Inside a servo, a deck ties together the motor below and the gears above; it rests at z 0 on a ledge in a 17.4 x 37.9 mm recess, the datum's centre. At y -9.5 it takes the motor's face at z 0, with a 4.2 x 1 mm collar, screws at x ±5.2 and a pinion up to z 3.7, and above that a 4 mm bush for a fixed gear pin, whose gear starts at z 6.4 and hangs round it with a 7 mm hollow; at y -0.5 it takes a second such bush, round which a 15.4 mm wheel at z 2.4 to 3.4 reaches the pinion. At y 10 come a 4 x 9 x 2.5 mm bearing with its top at z 2.2, a potentiometer with its face at z -6.3, a 6 x 0.8 mm collar and screws at x ±6.6, and a stop lug of radius 4.7 to 7 mm, 24 degrees wide, down to z 2.5, to be stopped 95 degrees each way against 1.35 N m; 20,000 a year. The motor's 17 mm can stands in a 17.1 mm cradle below the recess. A top cover, which holds the upper ends of the pins and of the output shaft, stands on the deck at z 2.2 and takes its place from it: by a 17.18 mm bore round y 10, cut into its bosses and ribs, and by a 1 mm rib at x 0, beyond y -17.4, between two bosses 9.3 mm apart. Four 2 mm case screws pass at x ±6.65, y ±17.8, and a seal of 0.7 mm cord lies round the deck's edge.

Gear centres depend on this piece, so every seat belongs in one moulding, of PA6-GF30 for stiffness. The mould has to be tuned to hold the centres.

The plate is 2.2 mm thick and has 0.15 mm of play a side in the recess. The motor's collar is 0.02 mm tight in its hole, so the motor sets the position and not the plate's edge.

The upper pin must stand in line with the motor, so a 6.4 mm hood covers the pinion and fits inside the gear's hollow with 0.3 mm to spare. One side is open for the wheel. The ceiling clears the pinion by 0.3 mm, and 0.8 mm of plastic remains under the bush.

A ring 2.9 mm high round the bearing has a gap of 214 degrees, which gives the lug its 190 degrees of travel. Its shoulders bear on 2.1 x 2.6 mm, so the stop sees about 42 MPa. A skirt and two posts reach down to the potentiometer. The ring's outside, 17.2 mm across, is 0.02 mm tight in the top cover's bore and centres it; a fork at the motor's end keeps it from turning.

The model, in build123d:

```python
"""Deck; z counts from the underside of the servo's case, so the brief's z 0 is z 20.8 here."""

import math
from build123d import *

WIDTH = 20
LENGTH = 40.5
WALL = 1.2
DRAFT, SLIP, LEAD_IN, EDGE = 0.6, 0.05, 0.3, 0.1
GROOVE_W = 0.7
RIM_W = 0.6
ROOM_W = WIDTH - 2 * (RIM_W + GROOVE_W)
ROOM_L = LENGTH - 2 * (RIM_W + GROOVE_W)
PLAY, GRIP = 0.15, 0.02  # a side round a moulded spigot; across a moulded pilot, which is tight
OUTPUT_Y = 10
SCREW_X, SCREW_Y, SCREW_CLEAR, SCREW_BOSS_R = 6.65, 17.8, 2.2, 2
CORNERS = [(sx * SCREW_X, sy * SCREW_Y) for sx in (-1, 1) for sy in (-1, 1)]
MOTOR_MESH = (0.3, 10, 50, 0.08)
OUTPUT_MESH = (0.5, 10, 32, 0.02)
MIDDLE_Y = OUTPUT_Y - OUTPUT_MESH[0] * (OUTPUT_MESH[1] + OUTPUT_MESH[2]) / 2
MOTOR_Y = MIDDLE_Y - MOTOR_MESH[0] * (MOTOR_MESH[1] + MOTOR_MESH[2]) / 2
BUSH_D = 4
BUSH_L = 1.6
BUSH_PRESS = 0.06
BUSH_PROUD = 0.2
DECK_Z, DECK_TOP = 20.8, 23
HOOD_D, HOOD_CEILING, HOOD_TOP, WHEEL_WAY = 6.4, 24.8, 27, 7.85
PILOT_R, PILOT_H, PILOT_RIB_Y, RIB_T = 8.6, 2.9, 5, 1  # a ring round the lower bearing centres the top cover, between two bosses and two ribs
KEY_Y, FORK_W, FORK_H = -17.4, 2 * (SCREW_X - SCREW_BOSS_R), 2  # a fork at the motor's end fills the room between a third rib and two screw bosses, and clocks the cover
SKIRT_D, POST_D = 8.4, 3.6
OUTPUT_Z = 26.2
LOWER_BEARING = (4, 9, 2.5)
LOWER_BEARING_Z = DECK_TOP - LOWER_BEARING[2]
BEARING_PRESS = 0.06
RING_T = 0.4
RELIEF = 0.2
SHANK_D = 5.1
LUG_IN_R = 4.7
LUG_OUT_R = 7
LUG_ANGLE = 24
STOP_ANGLE = 95
REBATE_R = 1.15
COLLAR_D = 4.2
MOTOR_SCREW_X = 5.2
MOTOR_SCREW_CLEAR = 1.8
POT_Z = 14.5
POT_COLLAR_D = 6
POT_SCREW_X = 6.6
POT_PILOT = 1.35
ON_FLOOR = (Align.CENTER, Align.CENTER, Align.MIN)
HANGING = (Align.CENTER, Align.CENTER, Align.MAX)


def level(z):
    return Plane.XY.offset(z)


def spigot():
    """The outline with which the deck enters the case's recess; a case seal lies round it."""
    with BuildSketch() as outline:
        RectangleRounded(ROOM_W - 2 * PLAY, ROOM_L - 2 * PLAY, REBATE_R - PLAY)
    return outline.sketch


def sector(inner_r, outer_r, angle):
    """Part of a ring about the origin, with its middle on +Y."""
    with BuildSketch() as section:
        with BuildLine():
            inner, outer = (CenterArc((0, 0), radius, 90 - angle / 2, angle) for radius in (inner_r, outer_r))
            Line(inner @ 0, outer @ 0)
            Line(inner @ 1, outer @ 1)
        make_face()
    return section.sketch


def screw_slots():
    """The case screws' ways through a spigot; the finger that each leaves holds the seal out in the corner."""
    with BuildSketch() as slots:
        with Locations(*[(x, y + math.copysign(WALL, y)) for x, y in CORNERS]):
            SlotCenterToCenter(2 * WALL, SCREW_CLEAR, rotation=90)
    return slots.sketch


def hood_window():
    """Where the first wheel reaches under the hood to the motor pinion; the rest of its rim closes on the motor's collar."""
    with BuildSketch(level(DECK_Z)) as window:
        with Locations((0, MOTOR_Y)):
            Circle(HOOD_D / 2 + SLIP)
        with Locations((0, MIDDLE_Y)):
            Rectangle(WIDTH, 2 * WHEEL_WAY, mode=Mode.INTERSECT)
        with Locations((0, MOTOR_Y)):
            Circle((COLLAR_D - GRIP) / 2)
    return window.sketch


def pilot_ring():
    """The ring on the deck that centres the top cover; the stop lug runs in it, between two shoulders."""
    with BuildPart() as ring:
        with Locations((0, OUTPUT_Y, DECK_TOP)):
            Cylinder(PILOT_R, PILOT_H, align=ON_FLOOR)
        chamfer(ring.faces().sort_by(Axis.Z)[-1].edges(), LEAD_IN)
        Box(ROOM_W - 2 * (PLAY + RELIEF), LENGTH, OUTPUT_Z, align=ON_FLOOR, mode=Mode.INTERSECT)
        with BuildSketch(level(DECK_TOP)):
            with Locations((0, OUTPUT_Y)):
                Circle(LUG_IN_R)
                add(sector(SHANK_D / 2, LUG_OUT_R + RELIEF, 2 * STOP_ANGLE + LUG_ANGLE))
            with Locations((0, MIDDLE_Y)):
                Circle(WHEEL_WAY)
            with Locations((0, PILOT_RIB_Y + RIB_T)):
                Rectangle(2 * LUG_IN_R, 2 * LUG_IN_R)
        extrude(amount=PILOT_H, mode=Mode.SUBTRACT)
    return ring.part


seat, bush_seat, floor = (LOWER_BEARING[1] - BEARING_PRESS) / 2, (BUSH_D - BUSH_PRESS) / 2, LOWER_BEARING_Z - RELIEF
with BuildPart() as deck:
    with BuildSketch(level(DECK_Z)):
        add(spigot())
    extrude(amount=DECK_TOP - DECK_Z)
    chamfer([e for f in deck.faces().filter_by(Axis.Z) for e in f.edges()], RELIEF)
    extrude(screw_slots(), amount=DECK_TOP, mode=Mode.SUBTRACT)
    # what locates the top cover
    add(pilot_ring())
    with BuildSketch(level(DECK_TOP)):
        with Locations((0, KEY_Y)):
            Rectangle(FORK_W, RIB_T, align=(Align.CENTER, Align.MAX))
            Rectangle(RIB_T - GRIP, RIB_T, align=(Align.CENTER, Align.MAX), mode=Mode.SUBTRACT)
    extrude(amount=FORK_H)
    chamfer(deck.edges().filter_by(Axis.Y).filter_by_position(Axis.Z, DECK_TOP + FORK_H - 0.01, DECK_TOP + FORK_H + 0.01), LEAD_IN)
    # hood over the motor pinion, which carries the outer pin
    with BuildSketch(level(DECK_TOP)):
        with Locations((0, MOTOR_Y)):
            Circle(HOOD_D / 2)
    extrude(amount=HOOD_TOP - DECK_TOP, taper=DRAFT)
    extrude(hood_window(), amount=HOOD_CEILING - DECK_Z, mode=Mode.SUBTRACT)
    with Locations((0, MIDDLE_Y, DECK_TOP), (0, MOTOR_Y, HOOD_TOP)):
        Hole(bush_seat, BUSH_L - BUSH_PROUD)
        Cone(bush_seat - EDGE, bush_seat + EDGE, LEAD_IN, align=HANGING, mode=Mode.SUBTRACT)
    with Locations(*[(side * MOTOR_SCREW_X, MOTOR_Y, DECK_TOP) for side in (-1, 1)]):
        Hole(MOTOR_SCREW_CLEAR / 2)
    # boss of the lower bearing, skirt and posts for the potentiometer
    with Locations((0, OUTPUT_Y, DECK_Z)):
        Cylinder(seat + WALL, DECK_Z - LOWER_BEARING_Z + WALL, align=HANGING)
    with BuildSketch(level(DECK_Z)):
        with Locations((0, OUTPUT_Y)):
            Circle(SKIRT_D / 2)
    extrude(amount=POT_Z - DECK_Z, taper=DRAFT)
    with BuildSketch(level(DECK_Z)):
        with Locations((0, OUTPUT_Y)):
            SlotCenterToCenter(2 * POT_SCREW_X, POST_D)
    extrude(amount=POT_Z - DECK_Z, taper=DRAFT)
    with BuildSketch(level(POT_Z)):
        with Locations((0, OUTPUT_Y)):
            Circle(POT_COLLAR_D / 2 + SLIP)
        with Locations(*[(side * POT_SCREW_X, OUTPUT_Y) for side in (-1, 1)]):
            Circle(POT_PILOT / 2 + 0.02)
    extrude(amount=floor - POT_Z, taper=DRAFT, mode=Mode.SUBTRACT)
    # bearing seat with its lead-in, and a relief under the inner ring
    with BuildSketch(Plane.XZ.offset(-OUTPUT_Y)):
        Polygon((0, floor), (seat - 2 * RING_T, floor), (seat - 2 * RING_T, LOWER_BEARING_Z), (seat, LOWER_BEARING_Z), (seat, DECK_TOP - LEAD_IN),
                (seat + RELIEF, DECK_TOP), (0, DECK_TOP), align=None)
    revolve(axis=Axis((0, OUTPUT_Y, 0), (0, 0, 1)), mode=Mode.SUBTRACT)

result = deck.part
```
